- Side plate of a mop wringer, whose hand lever turns a crank and so shuts two jaws. It hangs the wringer on a trolley, lifts off by hand, and houses a crank and links on its outer side. They reach 23 mm out from the plate's inner face.
- Datum: centre of a 20 mm cross tube that carries it; (forward, up) in mm. A second 20 mm tube lies at (0, -55) and stops tipping both ways.
- Shaft bush: 18 mm, flange 24, at (24.5, 82).
- Pivot tubes: 15 mm, at (85, -81) and (119, -81).
- Two 14 mm rods pass through. One swings about the first pivot from (69, 68) to (107, 67), the other about the second from (169, 26) to (135, 36). The plate stops them there.
- Trough screws, 4.2 mm: (8, 21.5), (60, -104.5), (130, -104.5), (194, 13.5). The trough lies against the inner face. Above the upper tube the underside of its ledge is 24 mm up, and the lug for the first screw reaches down to 17 mm.
- Cover: 3 mm thick, on the open side, with seven 4.2 x 16 mm screws at (-11, 24), (25, 160), (87, 192), (159, 183), (195, 25), (35, -103) and (166, -103).
- Load: 970 N between the cross tubes, 50,000 times, in the wet.
- 5,000 a year.

A tray open to the outside houses the crank and links and keeps them away from the mop. It is moulded in PP with 30% glass, 24 mm deep, with a 3 mm floor and 1 degree of draft.

The 970 N goes through the hook, so the hook gets the material. Its throat fits over the upper tube, a finger passes behind the lower one and a heel bears on its front. Finger and throat go on 24 mm inside the plate, which makes them 48 mm deep. Round the throat the floor is 4.5 mm thick and the wall 3.5 mm in front to 4.4 mm on top, and cores keep the inner part from becoming a solid lump. The throat sees an estimated 38 MPa, close to the material's long-life strength, so it must be tested.

The rods run in curved slots, 16 mm wide. Rims 4.5 mm wide, 7 mm deep with the floor, reinforce the ends that stop them. Bosses carry the bush, the pivot tubes and seven cover screws. A slot at the bottom drains the tray. There is also a window toward the front.

CAD program (FreeCAD, mm):

```python
"""Far cheek."""

import FreeCAD as App
import Part
from FreeCAD import Vector
from math import acos, atan2, cos, degrees, dist, radians, sin, tan

STAY_DROP = 55
CHEEK_T = 24
WALL = 3
RIB = 2
ROOT = 0.8
DRAFT = 1
CHEEK_SHAPE = [(-8, 151, 70), (70, 207, 135), (168, 204, 42), (207, 50, 20), (203, -4, 5), (192, -5, 4), (181.5, -115, 12), (21, -115, 12)]
HOOK = [(22, -79, 3), (10, -78, 4), (11, 10, 9.5), (-10, 10, 9.5), (-11, -57, 5.5), (-23, -57, 5.5), (-22, 21, 200)]
HOOK_RIBS = [((-20.6, 16), (-8, 11.6)), ((-20.9, -6), (-11.7, -6)), ((-21.2, -31), (-12.1, -31))]
HOOK_RIBS += [((23.3, -82), (25.3, -2), (12.4, -2)), ((11.5, -STAY_DROP), (24, -STAY_DROP))]  # close and back the heel
HOOK_COLLAR, HOOK_FLOOR = 29.5, 4.5  # wall and floor are thicker round the hook's throat, which bears the lever's moment
HOOK_PAD = [(-21, -6, 0), (24.5, -6, 0), (24.5, 16.5, 3), (2, 16.5, 3), (-4, 33, 3), (-21, 33, 0)]  # the thicker floor
HOOK_INNER_H = 24  # finger and throat go on inside the cheek, to bear the lever's return and a backward pull
HOOK_INNER = [(-30, -60, 0), (0, -60, 0), (0, -4, 0), (14.5, -4, 1), (14.5, 14, 11), (2, 14, 1), (2, 22.5, 4), (-30, 22.5, 0)]  # clear of the trough's ledge
HOOK_POCKET = [(-19, 6.8, 1.5), (-11.5, 6.8, 1.5), (-7, 13, 6), (-1, 13, 1.5), (-1, 19.5, 1.5), (-19, 19.5, 1.5)]  # cores out its root
HOOK_CELL, HOOK_CELLS, HOOK_CELL_PITCH, HOOK_CELLS_AT = (5, 7.5, 1.5), 6, 10, (-16.6, -24)  # core out its finger
WINDOW = [(153, 153, 8), (168, 153, 8), (193, 50, 9), (145, 51, 14)]
COVER_SCREWS = [(-11, 24), (25, 160), (87, 192), (159, 183), (195, 25)]
COVER_SCREWS += [(35, -103), (166, -103)]
CHEEK_RIBS = [((25, -27), (188, -27)), ((24, -STAY_DROP), (102, -STAY_DROP)), ((23.3, -81), (183, -81)), ((102, -81), (102, -27)), ((-8.5, 130), (149, 130))]
SCREW_PILOT = 3.4
SCREW_CLEAR = 4.8
SCREW_BOSS = 8.8
TROUGH_SCREWS = [(8, 21.5), (60, -104.5), (130, -104.5), (194, 13.5)]
DRAIN = 6
DRAIN_LONG = 50
CHEEK_DRAIN_AT = (95, -107)  # lets the cheek's hollow run dry
SHAFT_AT = (24.5, 82)
BUSH_OD, BUSH_LONG, BUSH_FLANGE, BUSH_T, BUSH_SEAT = 18, 12, 24, 1, 5
CRANK_R = 22.5
CRANK_REST = 128
STROKE = 105
SLOT_PLAY, SLOT_RIM, SLOT_RIM_H = 1, 4.5, 7  # the drive rods run clear of their slots' sides; the rimmed ends stop the stroke both ways
SHORT_LINK = 66
LONG_LINK = 136.5
ROD = 14
PIVOT_HOLE = 15.5
PIVOT_BOSS = 21
SEAT_H = 11
REAR_PIVOT, FRONT_PIVOT, REAR_JAW, FRONT_JAW = (85, -81), (119, -81), 150, 118  # the jaws shut nearly parallel


def polar(at, r, angle):
    return at[0] + r * cos(radians(angle)), at[1] + r * sin(radians(angle))


def bearing(a, b):
    return degrees(atan2(b[1] - a[1], b[0] - a[0]))


def meet(pivot, arm, pin, link):
    """Where a jaw's rod lies: arm from its pivot, link ahead of the crank pin."""
    d = dist(pivot, pin)
    return polar(pivot, arm, bearing(pivot, pin) - degrees(acos((arm**2 + d**2 - link**2) / (2 * arm * d))))


def rear_rod(turn):
    return meet(REAR_PIVOT, REAR_JAW, polar(SHAFT_AT, CRANK_R, CRANK_REST - turn), SHORT_LINK)


def front_rod(turn):
    return meet(FRONT_PIVOT, FRONT_JAW, polar(SHAFT_AT, -CRANK_R, CRANK_REST - turn), LONG_LINK)


PILOT_CONE = (SCREW_PILOT / 2 + 0.05, SCREW_PILOT / 2 - 0.12, CHEEK_T - WALL)  # a cored pilot hole: radii and depth


def outline(corners, z):
    """A closed wire at height z from (x, y, radius) corners."""
    points = [Vector(x, y, z) for x, y, _ in corners]
    bends = []
    for i, p in enumerate(points):
        r = corners[i][2]
        back = (points[i - 1] - p).normalize()
        ahead = (points[(i + 1) % len(points)] - p).normalize()
        half = back.getAngle(ahead) / 2
        middle = (back + ahead).normalize()
        bends.append((p + back * (r / tan(half)), p + middle * (r / sin(half) - r), p + ahead * (r / tan(half))))
    edges = []
    for i, (enter, middle, leave) in enumerate(bends):
        last = bends[i - 1][2]
        if (enter - last).Length > 1e-6:
            edges.append(Part.LineSegment(last, enter).toShape())
        if (leave - enter).Length > 1e-6:
            edges.append(Part.Arc(enter, middle, leave).toShape())
    return Part.Wire(edges)


def miter(before, after):
    """How a corner moves when the sides before and after it move 1 to their left."""
    return Vector(0, 0, 1).cross(before + after) * (1 / (1 + before.dot(after)))


def inset(corners, by):
    """The corners of an outline whose sides lie further in."""
    points = [Vector(x, y, 0) for x, y, _ in corners]
    area = sum(points[i - 1].cross(p).z for i, p in enumerate(points))
    left = by if area > 0 else -by
    moved = []
    for i, p in enumerate(points):
        r = corners[i][2]
        before = (p - points[i - 1]).normalize()
        after = (points[(i + 1) % len(points)] - p).normalize()
        q = p + miter(before, after) * left
        if r:
            r -= left if before.cross(after).z > 0 else -left
        moved.append((q.x, q.y, r))
    return moved


def drafted(corners, z0, z1, angle=DRAFT):
    """The outline extruded from z0 to z1, narrowing by the mould's draft."""
    end = inset(corners, abs(z1 - z0) * tan(radians(angle)))
    return Part.makeLoft([outline(corners, z0), outline(end, z1)], True, True)


def cones(spots, r0, r1, z0, z1):
    """Upright cones, of radius r0 at z0 and r1 at z1."""
    return [Part.makeCone(r0, r1, z1 - z0, Vector(x, y, z0)) for x, y in spots]


def pegs(spots, r, z0, z1):
    """Round bosses that narrow by the mould's draft."""
    return cones(spots, r, r - (z1 - z0) * tan(radians(DRAFT)), z0, z1)


def band(points, radius, wide):
    """The corners of a round-ended strip of even width along a line with rounded corners."""
    half = wide / 2
    path = [Vector(x, y, 0) for x, y in points]
    start, end = (path[1] - path[0]).normalize(), (path[-1] - path[-2]).normalize()
    path[0] = path[0] - start * half
    path[-1] = path[-1] + end * half
    left, right = [], []
    for i, p in enumerate(path):
        first, last = i == 0, i == len(path) - 1
        before = start if first else (p - path[i - 1]).normalize()
        after = end if last else (path[i + 1] - p).normalize()
        across = miter(before, after) * half
        if first or last:
            r_left = r_right = half
        else:
            bend = half if before.cross(after).z > 0 else -half
            r_left, r_right = radius - bend, radius + bend
        left.append((p.x + across.x, p.y + across.y, r_left))
        right.append((p.x - across.x, p.y - across.y, r_right))
    return right + left[::-1]


def arc_slot(pivot, arm, start, end, half, z):
    """A round-ended slot along an arc, half wide to each side."""

    def spot(centre, r, angle):
        return Vector(*polar(centre, r, angle), z)

    middle = (start + end) / 2
    arcs = [
        Part.Arc(spot(pivot, arm + half, start), spot(pivot, arm + half, middle), spot(pivot, arm + half, end)),
        Part.Arc(spot(pivot, arm + half, end), spot(polar(pivot, arm, end), half, end + 90), spot(pivot, arm - half, end)),
        Part.Arc(spot(pivot, arm - half, end), spot(pivot, arm - half, middle), spot(pivot, arm - half, start)),
        Part.Arc(spot(pivot, arm - half, start), spot(polar(pivot, arm, start), half, start - 90), spot(pivot, arm + half, start)),
    ]
    return Part.Wire([arc.toShape() for arc in arcs])


def rod_slots(z0, z1, out=0, angle=DRAFT):
    """The arcs that the drive rods run in, grown by out. Each rod meets its slot's ends."""
    slots = []
    for pivot, arm, rod in ((REAR_PIVOT, REAR_JAW, rear_rod), (FRONT_PIVOT, FRONT_JAW, front_rod)):
        start, end = sorted(bearing(pivot, rod(turn)) for turn in (0, STROKE))
        short = degrees(SLOT_PLAY / arm)
        half = ROD / 2 + SLOT_PLAY + out
        narrow = half - (z1 - z0) * tan(radians(angle))
        wires = [arc_slot(pivot, arm, start + short, end - short, w, z) for w, z in ((half, z0), (narrow, z1))]
        slots.append(Part.makeLoft(wires, True, True))
    return slots


def drain_slot():
    """A round-ended slot through the floor."""
    x, y = CHEEK_DRAIN_AT
    r = DRAIN / 2
    half = DRAIN_LONG / 4 - r
    a, b = Vector(x - half, y - r, 0), Vector(x + half, y - r, 0)
    c, d = Vector(x + half, y + r, 0), Vector(x - half, y + r, 0)
    sides = [
        Part.LineSegment(a, b),
        Part.Arc(b, Vector(x + half + r, y, 0), c),
        Part.LineSegment(c, d),
        Part.Arc(d, Vector(x - half - r, y, 0), a),
    ]
    return Part.Face(Part.Wire([side.toShape() for side in sides])).extrude(Vector(0, 0, WALL))


def make_near_cheek():
    """A ribbed tray, open to the outside, that houses crank and links."""
    shape = CHEEK_SHAPE + HOOK
    blank = drafted(shape, CHEEK_T, -HOOK_INNER_H)
    above = Part.makeBox(600, 800, 2 * CHEEK_T, Vector(-300, -400, 0))
    cheek = blank.common(above)
    bottom = min(cheek.Faces, key=lambda face: face.CenterOfMass.z)
    cheek = cheek.makeFillet(2, bottom.Edges)
    cheek = cheek.fuse(drafted(HOOK_INNER, CHEEK_T, -HOOK_INNER_H).common(blank))

    cells = [HOOK_POCKET]
    (x, y), (w, h, r) = HOOK_CELLS_AT, HOOK_CELL
    for i in range(HOOK_CELLS):
        mid = y + (i - (HOOK_CELLS - 1) / 2) * HOOK_CELL_PITCH
        cells.append([(x + sx * w / 2, mid + sy * h / 2, r) for sx, sy in ((-1, -1), (1, -1), (1, 1), (-1, 1))])
    for cell in cells:
        core = drafted(cell, -HOOK_INNER_H, 0)
        top = max(core.Faces, key=lambda face: face.CenterOfMass.z)
        cheek = cheek.cut(core.makeFillet(ROOT, top.Edges))

    cheek = cheek.cut(drafted(inset(shape, WALL - 0.2), CHEEK_T, WALL))
    cheek = cheek.fuse(rod_slots(WALL, SLOT_RIM_H, SLOT_RIM))
    floor = [edge for edge in cheek.Edges if abs(edge.CenterOfMass.z - WALL) < 0.1]
    cheek = cheek.makeFillet(ROOT, floor)

    cheek = cheek.fuse(drafted(inset(WINDOW, -WALL), WALL, CHEEK_T))
    cheek = cheek.fuse(pegs(COVER_SCREWS, SCREW_BOSS / 2, WALL, CHEEK_T))
    cheek = cheek.fuse(pegs([REAR_PIVOT, FRONT_PIVOT], PIVOT_BOSS / 2, WALL, SEAT_H))
    within = inset(shape, WALL / 2)
    collar = pegs([(0, 0)], HOOK_COLLAR / 2, WALL, CHEEK_T)[0].common(drafted(within, WALL, CHEEK_T))
    pad = drafted(HOOK_PAD, WALL, HOOK_FLOOR).common(drafted(within, WALL, HOOK_FLOOR))
    cheek = cheek.fuse(collar).fuse(pad)
    for ribs, high in ((CHEEK_RIBS, SEAT_H - 1), (HOOK_RIBS, CHEEK_T)):
        for line in ribs:
            cheek = cheek.fuse(drafted(band(line, 4, RIB), WALL, high))

    cheek = cheek.fuse(cones([SHAFT_AT], BUSH_FLANGE / 2 + 0.3, BUSH_FLANGE / 2, WALL, BUSH_SEAT))
    cheek = cheek.fuse(cones([SHAFT_AT], BUSH_FLANGE / 2, BUSH_FLANGE / 2 + 0.3, -(BUSH_LONG - BUSH_T - BUSH_SEAT), 0))
    cheek = cheek.cut(Part.makeCylinder(BUSH_OD / 2, 2 * BUSH_LONG, Vector(*SHAFT_AT, -BUSH_LONG)))

    cheek = cheek.cut(drafted(WINDOW, 0, CHEEK_T))
    cheek = cheek.cut(rod_slots(0, SLOT_RIM_H, angle=-DRAFT))
    cheek = cheek.cut([Part.makeCylinder(SCREW_CLEAR / 2, WALL, Vector(x, y, 0)) for x, y in TROUGH_SCREWS])
    cheek = cheek.cut(drain_slot())
    cheek = cheek.cut(cones([REAR_PIVOT, FRONT_PIVOT], PIVOT_HOLE / 2, PIVOT_HOLE / 2 + 0.12, 0, SEAT_H))
    mouth, tip, deep = PILOT_CONE
    return cheek.cut(cones(COVER_SCREWS, tip, mouth, CHEEK_T - deep, CHEEK_T)).removeSplitter()


result = make_near_cheek().mirror(Vector(0, 0, 0), Vector(0, 0, 1))
Part.show(result)
```
